Two star trackers need a common seat on the side of a satellite's round collar. Origin: the collar's axis; x points to this side, and the seat is square to the axis.

- The collar is an 830 mm aluminium tube that can be welded.
- Tracker centres: (560, −120) and (545, 130) mm. Each foot is 90 mm across, with three M6 threads, 14 mm deep, on a 30 mm radius.
- One thread of each lies on its sight azimuth: 24° and 168°, counted from −y toward +x.
- A lead with its plug reaches each foot's centre from below.
- Each tracker weighs up to 8.5 kg with its hood, and its centre of mass lies up to 40 mm outboard of its foot. Launch gives 15 g.
- Neighbouring ribs leave the heights from 58 mm below the seat's underside to 35 mm above it.

One is needed a year.

Both trackers sit on one flat plate, so their angle to each other depends on one piece. It is cut from 12 mm 5052-H32 and welded to the collar along an arc of 415.1 mm radius, which leaves 0.1 mm for fit-up.

At 15 g each tracker pulls 1,250 N. With levers of 185 and 170 mm to the collar, the root sees 444 N m. The plate is 370 mm wide there, so the stress is 444,000/(370 × 12²/6) = 50 MPa. Welded 5052 typically yields near 90 MPa.

The outer edge at x = 615 mm lies 10 mm beyond the farther foot. Corners have a 50 mm radius and still carry the whole foot.

The 6.6 mm holes take screws from below: an M6 × 25 passes the plate and enters 13 mm of the 14 mm thread. A 16 mm hole under each foot passes the plug.

CAD program (build123d, mm):

```python
"""Tracker shelf right."""

from math import cos, radians, sin
from build123d import *

EDGE_BREAK = 0.3
CLEAR = {3: 3.4, 4: 4.5, 5: 5.5, 6: 6.6, 8: 9, 16: 17.5}
WELD_GAP = 0.1
RING = 12
LEAD_D = 8
COLLAR_R = 415
SHELF_OUT = 615
SHELF_HALF = 185
TRACKERS = [(560, -120, 24), (-560, -120, -24), (545, 130, 168), (-560, 130, -140)]  # x, y, azimuth of the sight line
TRACKER_BOLT_R = 30


def sind(a):
    return sin(radians(a))


def cosd(a):
    return cos(radians(a))


def polar(r, azimuth):
    return r * sind(azimuth), -r * cosd(azimuth)


def circle_of(r, count, first=0):
    return [polar(r, first + 360 * k / count) for k in range(count)]


def holes(d, spots, along, depth):
    with Locations(*[Plane(at, z_dir=along) for at in spots]):
        Cylinder(d / 2, depth, align=(Align.CENTER, Align.CENTER, Align.MIN), mode=Mode.SUBTRACT)


def rims(plate, panels=1):
    """The cut edges on both broad sides of a plate; panels counts its flats and bends."""
    edges = [edge for face in plate.faces().sort_by(SortBy.AREA)[-2 * panels:] for edge in face.edges()]
    return [edge for edge in edges if edges.count(edge) == 1]


UP = (0, 0, 1)
CUT = Mode.SUBTRACT


def spots_at(place, spots):
    return [tuple((place * Pos(x, y)).position) for x, y in spots]


TRACKER_BOLTS = circle_of(TRACKER_BOLT_R, 3)
side = 1

with BuildPart() as part:
    with BuildSketch():
        with Locations((side * (SHELF_OUT + 300) / 2, 0)):
            RectangleRounded(SHELF_OUT - 300, 2 * SHELF_HALF, 50)
        Circle(COLLAR_R + WELD_GAP, mode=CUT)
    extrude(amount=RING)
    chamfer(rims(part), EDGE_BREAK)
    holes(CLEAR[6], [at for x, y, a in TRACKERS if x * side > 0 for at in spots_at(Pos(x, y) * Rot(0, 0, a), TRACKER_BOLTS)], UP, RING)
    holes(2 * LEAD_D, [(x, y, 0) for x, y, _ in TRACKERS if x * side > 0], UP, RING)

result = part.part
```
